This fixed shaft carries the front idler of a crawler track between two sliding blocks. Stations are from the wheel's middle: two 30 mm bushes, 22 mm long, end at 29 mm; pressed collars with 28 mm bores follow from 29.3 to 54.5 mm; the blocks are 20 mm thick, centred at 65 mm, with 28.15 mm bores. An 8 mm upright pin in each block, its axis 14 mm behind the shaft's, has to lock the shaft against turning and sliding. The frame walls are 77 mm out. When a stone jams the track the wheel pulls back with 46.9 kN, and a kerb can add 16.4 kN upward. The wheel's oil is filled once, through the shaft. Expect to supply 240 a year.

Bending decides the material. At full recoil on a kerb each bush passes √(46.9² + 16.4²) / 2 = 24.8 kN to a block 47 mm away, a moment of 1.17 kNm. On a journal of 29.83 mm that is about 450 MPa, above the yield of C45 (some 300 MPa normalised, 430 MPa quenched and tempered), so the shaft is hardened 42CrMo4.

It is turned to 149 mm, half a millimetre short of the blocks' outer faces at each end. The journal is ground for running play, and the ends are 28.05 mm for the collars' press fit.

A round groove across each end takes half of the 8 mm pin. It locks the shaft both ways and leaves the middle free for the oil way.

That way is 7 mm, drilled from one end to the middle and closed by an M8 × 1 plug. Its 4 mm outlet points up, at right angles to the chain's pull, and so lies on the neutral axis of the main load.

The model, in CadQuery:

```python
"""Idler shaft, along z from the wheel's middle; y points up and x to the rear."""

import cadquery as cq

FRAME_W = 170
FRAME_T = 8
FRAME_IN = FRAME_W / 2 - FRAME_T
JOURNAL, JOURNAL_PLAY, SEAT, SEAT_PRESS = 30, 0.17, 28, 0.05  # pressing in closes the bush by half of this play
END_PLAY = 0.3
IDLER_THRUST = 29
OIL_WAY = 7
OIL_THREAD = 12
OIL_HOLE = 4
ARM_T = 20
ARM_PLAY = 2
ARM_Y = FRAME_IN - ARM_PLAY - ARM_T / 2
ARM_PIN = 8


def both_ends(points):
    """Adds the mirror image, in the second coordinate, of a run of points."""
    return [*points, *[(a, -b) for a, b in reversed(points)]]


def shaft_profile(thrust, length):
    """From one end of a roller's or idler's shaft to its journal."""
    seat, journal, shoulder = (SEAT + SEAT_PRESS) / 2, (JOURNAL - JOURNAL_PLAY) / 2, thrust + END_PLAY
    return [(seat - 0.8, length / 2), (seat, length / 2 - 1.5), (seat, shoulder), (journal - 0.3, shoulder), (journal, shoulder - 0.6)]


IDLER_SHAFT_L = 2 * ARM_Y + ARM_T - 1
IDLER_PIN_OFFSET, COTTER_PLAY = SEAT / 2, 0.05  # the cotter pins lie half in the shaft, beside the oil way

end = IDLER_SHAFT_L / 2
shaft = (
    cq.Workplane("XZ")
    .polyline(both_ends([(0, end), *shaft_profile(IDLER_THRUST, IDLER_SHAFT_L)]))
    .close()
    .revolve(360, (0, 0), (0, 1))
    .faces(">Z")
    .workplane(origin=(0, 0, 0))
    .cboreHole(OIL_WAY, 8, OIL_THREAD, end + 2)  # oil way with its M8 x 1 plug
)
oil_hole = cq.Workplane("XZ").circle(OIL_HOLE / 2).extrude(-JOURNAL)  # on the neutral axis
cotter_pins = (
    cq.Workplane("XZ")
    .pushPoints([(IDLER_PIN_OFFSET - COTTER_PLAY, z) for z in (-ARM_Y, ARM_Y)])
    .circle(ARM_PIN / 2)
    .extrude(JOURNAL, both=True)
)

result = shaft.cut(oil_hole).cut(cotter_pins)
```
